- Fixed frame under a drone's battery box, from which the belly camera's plate hangs on four rubber dampers.
- Datum: the aircraft's centre, x sideways, y rearward.
- Fixing: M3 bolts at x ±62, y ±60.5 and ±79.5, under four blocks, each 11 mm wide in x and 28 mm long in y.
- Dampers: 13 mm balls that button into 7 mm holes in 2 mm sheet, at x ±43, y -75 and x ±62, y 18.
- The camera's plug, 9 x 8 mm, stands up through the frame at x 0, y -57, and its lead leaves sideways above.
- Camera: 2.2 kg at y -64; 65 N in a 3 g landing.
- Rain, spray from the ground. Weight matters.
- 200 a year.

The camera hangs near the front dampers, which take 88 % of the 65 N, about 29 N each. The load pulls the frame down, away from the blocks, so the front bar bends from the bolts. These are only 19 mm outboard of the dampers, which makes about 550 N mm. The bar has widened to 37 mm there, and the two bolt holes leave 30 mm of it: some 27 MPa. Phenolic laminate carries that, stands water and is light.

The damper's groove asks for 2 mm sheet. The outline is 140 x 172 mm, just enough to cover the blocks and the rear dampers. One large window takes out the middle and leaves bars of 16 to 18 mm. It narrows toward the front, which keeps material round the front dampers, and its front edge at y -69 clears the plug by 8 mm.

It is routed from flat sheet, with every inner corner rounded by 5 or 8 mm.

The model, in FreeCAD:

```python
"""Belly frame."""

import math
import FreeCAD as App
import Part
from FreeCAD import Vector

CLEAR = {2.5: 2.9, 3: 3.4, 4: 4.5}  # clearance holes
FIXED_Y = 54
TUBE_CLAMP_BOSS = 14.5
EYE_T = 3
RAIL_Y = FIXED_Y + TUBE_CLAMP_BOSS + EYE_T / 2
SADDLE_X = 62
SADDLE_L = 28
SADDLE_BOLTS = 19
SHEET_T = 2
DAMPER_D = 13
DAMPER_NECK_D = 7
BELLY_DAMPERS = ((43, -75), (62, 18))


def pair(x, y):
    return [(x, y), (-x, y)]


def four(x, y):
    return [(x, y), (-x, y), (-x, -y), (x, -y)]


def outline(*points):
    """A sheet on the XY plane; a third number rounds that corner."""
    corners = [Vector(p[0], p[1], 0) for p in points]
    sheet = Part.Face(Part.makePolygon(corners + corners[:1])).extrude(Vector(0, 0, SHEET_T))
    for x, y, r in (p for p in points if len(p) > 2):
        edge = min(sheet.Edges, key=lambda e: math.hypot(e.CenterOfMass.x - x, e.CenterOfMass.y - y))
        sheet = sheet.makeFillet(r, [edge])
    return sheet


def both_sides(*points):
    """The corners of an outline that is symmetric about x = 0."""
    return [*points, *[(-p[0], *p[1:]) for p in reversed(points)]]


def punch(d, points):
    return [Part.makeCylinder(d / 2, SHEET_T + 2, Vector(x, y, -1)) for x, y in points]


SADDLE_HOLES = [p for side in (-1, 1) for p in four(SADDLE_X, RAIL_Y + side * SADDLE_BOLTS / 2)]

(front_x, front), (rear_x, rear) = BELLY_DAMPERS
side, end = SADDLE_X + DAMPER_D / 2 + 1.5, RAIL_Y + SADDLE_L / 2 + 2
frame = outline(*both_sides((side, -end, 6), (side, end, 6)))
frame = frame.cut(outline(*both_sides((front_x - 12, front + 6, 5), (side - 18, front + 26, 8), (side - 18, end - 16, 8))))
frame = frame.cut(punch(DAMPER_NECK_D, pair(front_x, front) + pair(rear_x, rear)))
frame = frame.cut(punch(CLEAR[3], SADDLE_HOLES))

result = frame
Part.show(result)
```
